- Front panel of a driverless farm tractor's body. It joins the bonnet's sides and frames the lamps, the air inlet and a radar.
- Datum: the upright joint plane with the sides, the ground and the centre line.
- Sides: outer faces 380 mm either side of centre at the joint, closing by 4° each toward the front. At the joint their lower edge lies 585 mm above the ground. The lid's edge lies 1,498 mm above the ground.
- Things to show through the front, as distance from centre and height:
  - decorative grille: within ±246, 908 to 1,456
  - headlamps: 266 to 356 each side, 954 to 1,431
  - air panel: ±270, 716 to 872, with 4.2 mm holes at ±279, heights 730 and 848
  - radar window: ±100, 604 to 690
- These panels fit from behind. The radar's front stands 284 mm ahead of the joint.
- Sun, mud, hosing. Only wind and its own weight load it.
- 10 a year.

Ten large curved panels a year can't pay for an injection mould, so the nose is thermoformed from ABS, with a finished wall of 3.5 mm. A hollow tool shapes the outer face, which is the one that shows.

The tool pulls straight forward. The sides already close by 4°, and the front leans outward from the lid down to the air panel, so the sheet releases. The nose is about 350 mm deep, which leaves room ahead of the radar.

A router then cuts the five openings and the edges, at 585 and 1,495 mm above the ground. That leaves 3 mm to the lid. Most corners of the openings are rounded by about 10 mm, so that cracks don't start there. The narrowest bars, between grille and headlamps and under the radar window, are about 20 mm wide; the panels bonded behind them stiffen them. Four 4.2 mm holes match those of the air panel.

The part in FreeCAD (millimetres):

```python
"""Nose. x runs to the rear, and the joint with the sides lies at x = -2560; y runs to the right from the centre line, z up from the ground."""

import FreeCAD as App
import Part
from FreeCAD import Vector
from math import floor, hypot, radians, sin, tan

SIDES = (-1, 1)  # left, right


def block(low, high):
    return Part.makeBox(*(b - a for a, b in zip(low, high)), Vector(*low))


def rod(d, start, end):
    way = end - start
    return Part.makeCylinder(d / 2, way.Length, start, way)


def outline(points, radius=0):
    """A face across x with straight sides and round corners; a third number at a corner is its own radius."""
    corners = []
    for before, p, after in zip(points[-1:] + points[:-1], points, points[1:] + points[:1]):
        r = p[2] if len(p) > 2 else radius
        corner = Vector(0, p[0], p[1])
        a = (Vector(0, before[0], before[1]) - corner).normalize()
        b = (Vector(0, after[0], after[1]) - corner).normalize()
        half = a.getAngle(b) / 2
        inward = (a + b).normalize()
        reach = r / tan(half)
        corners.append((corner + a * reach, corner + inward * (r / sin(half) - r), corner + b * reach))
    edges = []
    for arc, following in zip(corners, corners[1:] + corners[:1]):
        edges.append(Part.Arc(*arc).toShape())
        edges.append(Part.LineSegment(arc[2], following[0]).toShape())
    return Part.Face(Part.Wire(edges))


def prism(face, start, end):
    return face.translated(Vector(start, 0, 0)).extrude(Vector(end - start, 0, 0))


def mirrored(points):
    return points + [(-p[0], *p[1:]) for p in points[::-1] if p[0]]


BONNET_WALL = 3.5
BOND = 0.2
NOSE_SEAM = -2560
CHIN_Z = 585
LID_Z = 1495
BONNET_Y = 380
BONNET_TAPER = 4


def bonnet_y(x):
    return BONNET_Y + (x - NOSE_SEAM) * tan(radians(BONNET_TAPER))


def nose_row(z, lean, prow=0):
    half = [(-2470, bonnet_y(-2470)), (-2530, bonnet_y(-2530)), (-2570 - lean / 3, 379), (-2610 - lean, 362), (-2697 - lean, 262), (-2772 - lean - prow, 125), (-2796 - lean - prow, 0)]
    return [(x, -y, z) for x, y in half] + [(x, y, z) for x, y in half[-2::-1]]


NOSE = [nose_row(1540, -16), nose_row(1400, 7), nose_row(1200, 40), nose_row(1020, 68, 4), nose_row(945, 78, 8), nose_row(905, 84, 38), nose_row(860, 84, 38), nose_row(720, 82, 36), nose_row(630, 80, 34), nose_row(550, 62, 30)]


def blend(points, t):
    """The smooth curve that these points control, at t from 0 to their number less one."""
    k = min(max(floor(t), 0), len(points) - 2)
    f, b, c = t - k, points[k], points[k + 1]
    a = points[k - 1] if k else [2 * p - q for p, q in zip(b, c)]
    d = points[k + 2] if k + 2 < len(points) else [2 * q - p for p, q in zip(b, c)]
    weights = ((1 - f) ** 3, 3 * f**3 - 6 * f * f + 4, -3 * f**3 + 3 * f * f + 3 * f + 1, f**3)
    return tuple(sum(w * v for w, v in zip(weights, values)) / 6 for values in zip(a, b, c, d))


def spot(net, u, v, lift=0.0):
    """The point of a sculpted face at row u and column v, lifted outward."""
    k = max(min(floor(u), len(net) - 2) - 1, 0)
    at = lambda du, dv: Vector(*blend([blend(row, v + dv) for row in net[k : k + 4]], u + du - k))
    here = at(0, 0)
    return here + (at(0, 0.001) - here).cross(at(0.001, 0) - here).normalize() * lift if lift else here


def spaced(a, b, count):
    return [a + (b - a) * i / count for i in range(count + 1)]


def sculpted(net, us, vs, lift=0.0, fine=3):
    """The face between rows us and columns vs."""
    along, across = (spaced(a, b, max(round((b - a) * fine), 6)) for a, b in (us, vs))
    ribs = []
    for u in along:
        curve = Part.BSplineCurve()
        curve.interpolate(Points=[spot(net, u, v, lift) for v in across], Parameters=across)
        ribs.append(Part.Wire([curve.toShape()]))
    return Part.makeLoft(ribs, False, False, False, 8).Faces[0]


def skin(net, us, vs, room, wall):
    """A wall of even thickness under that face, within a room that the face divides."""
    outer, inner = (sculpted(net, us, vs, lift) for lift in (0.0, -wall))
    pieces, _ = room.generalFuse([outer, inner])
    # the wall is far smaller than the space before it or behind it
    return min(pieces.Solids, key=lambda s: s.Volume)


def seek(net, y, z):
    """The row and column at which a sculpted face has these two coordinates."""
    miss = lambda p: (p[1] - y, p[2] - z)
    u, v = min(((r, c) for r, row in enumerate(net) for c in range(len(row))), key=lambda rc: hypot(*miss(net[rc[0]][rc[1]])))
    for _ in range(30):
        (e, f), (eu, fu), (ev, fv) = (miss(spot(net, u + du, v + dv)) for du, dv in ((0, 0), (0.01, 0), (0, 0.01)))
        if hypot(e, f) < 1e-3:
            break
        area = (eu - e) * (fv - f) - (ev - e) * (fu - f)
        du, dv = 0.01 * (f * (ev - e) - e * (fv - f)) / area, 0.01 * (e * (fu - f) - f * (eu - e)) / area
        damp = min(1, 0.5 / hypot(du, dv))
        u, v = u + du * damp, v + dv * damp
    return u, v


def tangent(net, lift, y, z):
    """The origin and normal of the plane that touches a sculpted face."""
    u, v = seek(net, y, z)
    return spot(net, u, v, lift), (spot(net, u, v, 1) - spot(net, u, v)).normalize()


GRILLE = [(0, 1456, 40), (245, 1404, 10), (246, 1349, 10), (92, 1377, 8), (92, 1338, 8), (240, 1290, 12), (240, 1187, 10), (170, 1195, 8), (170, 1163, 8), (240, 1130, 12), (240, 1052, 10), (168, 1059, 8), (168, 1027, 8), (242, 998, 10), (242, 948, 20), (0, 908, 300)]
HEADLAMP = [(266, 1431), (356, 1412), (348, 1226), (328, 954), (266, 954)]
INTAKE_W, INTAKE_Z, RADAR_W, RADAR_Z = 540, (716, 872), 200, (604, 690)
NOSE_PATCH = ((0, 9), (0, 12))


def nose_windows():
    across = lambda w, zs: outline([(-w / 2, zs[0]), (w / 2, zs[0]), (w / 2, zs[1]), (-w / 2, zs[1])], 10)
    return [outline(mirrored(GRILLE)), *(outline([(y * side, z) for y, z in HEADLAMP], 10) for side in SIDES), across(INTAKE_W, INTAKE_Z), across(RADAR_W, RADAR_Z)]


RIVET_HOLE = 4.2
RIVETS = [tangent(NOSE, 0.15, y=side * (INTAKE_W / 2 + 9), z=z) for side in SIDES for z in (INTAKE_Z[0] + 14, INTAKE_Z[1] - 24)]
RIVET_HOLES = [(origin + normal * 3, origin - normal * 10) for origin, normal in RIVETS]

room = block((-3000, -500, CHIN_Z), (NOSE_SEAM - BOND, 500, LID_Z))
nose = skin(NOSE, *NOSE_PATCH, room, BONNET_WALL)
for window in nose_windows():
    nose = nose.cut(prism(window, -3000, -2500))
for hole in RIVET_HOLES:
    nose = nose.cut(rod(RIVET_HOLE, *hole))

result = nose
Part.show(result)
```
